- Closes the lower end of a cart leg and stands on the ground. Two of these also stop the grill from rolling.
- The leg is a steel tube, 50 × 30 mm outside with 1 mm walls, cut square 40 mm above the ground.
- An M5 screw enters through the middle of one 50 mm face, 79 mm above the ground. Its tip reaches 19 mm in from that face.
- Load: up to about 320 N, when the laden grill rocks onto two diagonal legs.
- It must stay on when the leg is lifted and set down again.
- Terrace slabs, wet grass and frost; the fire is half a metre above.
- 60,000 a year.

Ground contact, wet and knocks suit a moulded polypropylene part, which neither rusts nor scratches slabs. The grade must be an impact copolymer: plain polypropylene turns brittle at about 0 °C, and the foot is set down on slabs in frost too. The leg pushes into a 22 mm deep socket. At its bottom the socket is 0.08 mm smaller than the tube and grips it; above, it opens by half a degree for draft and an easy start.

Friction alone may let go when the leg is lifted. A tongue, 18 × 3 mm, therefore stands up inside the tube, and the M5 screw's tip passes through a hole in it. The hole lies across the mould's opening direction, so it is drilled afterwards in a jig.

The sole spreads to 63 × 43 mm. Underneath, the foot is cored out up to a 3 mm floor, which keeps the lower walls at 3 to 4 mm so that they cool evenly. The tube's edge bears on this floor close to the side walls, which carry the 320 N down.

CAD program (FreeCAD, mm):

```python
"""Foot. The tip of the foot screw pins the tongue."""

import math

import FreeCAD as App
import Part
from FreeCAD import Vector

M5_HOLE = 5.5
LEG_W = 50
LEG_D = 30
LEG_R = 2
FOOT_H, FOOT_LIP, FOOT_SEAT, FOOT_WALL, FOOT_SCREW_Z = 62, 6.5, 40, 3, 79


def rounded(w, d, r, z):
    """A rectangle with round corners."""
    x, y = w / 2 - r, d / 2 - r
    corners = [(x, y, 0), (-x, y, 90), (-x, -y, 180), (x, -y, 270)]
    arcs = [
        Part.makeCircle(r, Vector(cx, cy, z), Vector(0, 0, 1), start, start + 90)
        for cx, cy, start in corners
    ]
    edges = []
    for arc, following in zip(arcs, arcs[1:] + arcs[:1]):
        side = Part.makeLine(arc.lastVertex().Point, following.firstVertex().Point)
        edges += [arc, side]
    return Part.Wire(edges)


def leg_loft(rows):
    """A ruled loft through the leg's outline, grown at each height."""
    sections = [
        rounded(LEG_W + 2 * grow, LEG_D + 2 * grow, LEG_R + grow / 2, z)
        for z, grow in rows
    ]
    return Part.makeLoft(sections, True, True)


def tapered(w, d, r, z, height, taper):
    """A rounded block that narrows upwards by the taper angle on each side."""
    inset = height * math.tan(math.radians(taper))
    bottom = rounded(w, d, r, z)
    top = rounded(w - 2 * inset, d - 2 * inset, r - inset, z + height)
    return Part.makeLoft([bottom, top], True, True)


def foot_form():
    """A socket round the leg, and a tongue inside it."""
    outside = leg_loft([(0, FOOT_LIP), (2, FOOT_LIP), (3.5, 5.6), (18, 5.3), (FOOT_H, 2.2)])
    inside = leg_loft([(0, 2.8), (18, 2.3), (FOOT_SEAT - FOOT_WALL, 1)])
    socket = tapered(
        LEG_W - 0.08, LEG_D - 0.08, LEG_R, FOOT_SEAT, FOOT_H - FOOT_SEAT, -0.5
    )
    tongue = tapered(18, FOOT_WALL, 1, FOOT_SEAT, FOOT_SCREW_Z + 9 - FOOT_SEAT, 0.5)
    return outside.cut(inside).cut(socket).fuse(tongue)


screw_hole = Part.makeCylinder(
    M5_HOLE / 2, 8, Vector(0, -4, FOOT_SCREW_Z), Vector(0, 1, 0)
)

result = foot_form().cut(screw_hole)
Part.show(result)
```
